- One of two side plates that hang a gait trainer's pelvis frame on two parallel links, one above the other.
- Datum: the lower link's pin. The upper pin lies 125 mm to the rear and 340 mm up. Both pins are 12 mm.
- The plates stand 44 mm apart, outside the links.
- In front they hold an upright bar, 44 mm wide and 20 thick, its middle 34.6 mm ahead of the datum. It reaches from 30 mm below to 362 mm above, with M8 threads in its sides at 40, 210 and 315 mm.
- Load on each plate: 140 N down at the upper pin, and up to 350 N along each link.
- The frame's weight is balanced by springs, so every kilogram counts.
- Six a year.

The loads are small but the weight is carried by springs, so the plate is 8 mm aluminium 6061-T6, cut by laser. The pin holes are reamed to 12.05 mm.

The outline is an angle: an upright strip 85 mm wide along the bar and past the lower pin, and an arm 50 mm high back to the upper pin. A full rectangle would add 109 x 346 x 8 mm, or 0.8 kg, to each plate.

The arm's edges lie 24 mm behind and below the middle of its pin. The pin stands 85 mm out from the strip, so 140 N gives 12 N m and under 4 MPa. In the holes, 350 N on 12 x 8 mm is also under 4 MPa.

Three 9 mm holes match the bar's threads. The inner corner has a radius of 8 mm, and the larger outer ones 20 mm.

The part in build123d (millimetres):

```python
"""Carrier plate."""

import math
from functools import cache
from build123d import *

CLEAR = {3: 3.4, 4: 4.5, 5: 5.5, 6: 6.6, 8: 9, 10: 11, 12: 13.5, 16: 17.5}
LEAD_IN = 0.5
LINK_L = 300
LINK_ANGLE = 10
UPPER_PIVOT, LOWER_PIVOT = (880, 1358), (755, 1018)
EAR_T = 8
PIN_D = 12
CARRIER_Y, CARRIER_Z, CARRIER_SCREW_Z = (415, 500), (1040, 1432), (1110, 1280, 1385)
CARRIER_SPINE_T = 20
X = Vector(1, 0, 0)
SIDES = (1, -1)
ON = (Align.CENTER, Align.CENTER, Align.MIN)
SUB = Mode.SUBTRACT
SIDE_VIEW = Plane.YZ


def sin(degrees):
    return math.sin(math.radians(degrees))


def cos(degrees):
    return math.cos(math.radians(degrees))


def facing(way, points, frame=Location()):
    """Places whose z axis points that way."""
    return [frame * Plane(p, z_dir=way).location for p in points]


def rod(way, d, length, points, mode=Mode.ADD):
    """Cylinders that start at the points and run that way."""
    with Locations(*facing(way, points)):
        Cylinder(d / 2, length, align=ON, mode=mode)


def drill(way, d, depth, points):
    rod(way, d, depth, points, SUB)


def lead_in(way, d, points, c=LEAD_IN):
    """Chamfers the mouths of holes that run that way."""
    with Locations(*facing(way, points)):
        Cone(d / 2 + c, d / 2, c, align=ON, mode=SUB)


def pin_holes(d, t, points):
    """Holes through a plate that is t thick about x = 0, at (y, z), chamfered on both faces."""
    drill(X, d, t, [(-t / 2, *at) for at in points])
    for s in SIDES:
        lead_in(-X * s, d, [(s * t / 2, *at) for at in points])


def outline(points):
    """A polygon through (u, v), or (u, v, corner radius)."""
    with BuildSketch() as s:
        Polygon(*[p[:2] for p in points], align=None)
        for p in points:
            if len(p) > 2:
                fillet(s.vertices().sort_by_distance((p[0], p[1], 0))[0], p[2])
    return s.sketch


def slab(view, sketch, span, mode=Mode.ADD):
    """Extrudes a sketch, drawn in that view, between two values of the third coordinate."""
    axis = Vector(*map(abs, view.z_dir))
    extrude(Pos(axis * min(span)) * (view * sketch), abs(span[1] - span[0]), dir=axis, mode=mode)


def around(width):
    return (-width / 2, width / 2)


def link_end(pivot):
    """The forward pin of a parallelogram link."""
    return (pivot[0] - LINK_L * cos(LINK_ANGLE), pivot[1] + LINK_L * sin(LINK_ANGLE))


SPINE_Y = CARRIER_Y[0] + CARRIER_SPINE_T / 2


@cache
def make_carrier_plate():
    """Its origin lies on the floor under the middle of the upright bar, 34.6 mm ahead of the lower pin and 1070.1 mm below it; y points to the rear, z up."""
    (front, back), (low, high) = (y - SPINE_Y for y in CARRIER_Y), CARRIER_Z
    pins = [(y - SPINE_Y, z) for y, z in map(link_end, (UPPER_PIVOT, LOWER_PIVOT))]
    tip, under = pins[0][0] + 24, pins[0][1] - 24
    with BuildPart() as p:
        slab(SIDE_VIEW, outline([(front, low, 4), (back, low, 20), (back, under, 8), (tip, under, 20), (tip, high + 4, 20), (front, high, 4)]), around(EAR_T))
        pin_holes(PIN_D + 0.05, EAR_T, pins)
        drill(X, CLEAR[8], EAR_T, [(-EAR_T / 2, 0, z) for z in CARRIER_SCREW_Z])
    return p.part


result = make_carrier_plate()
```
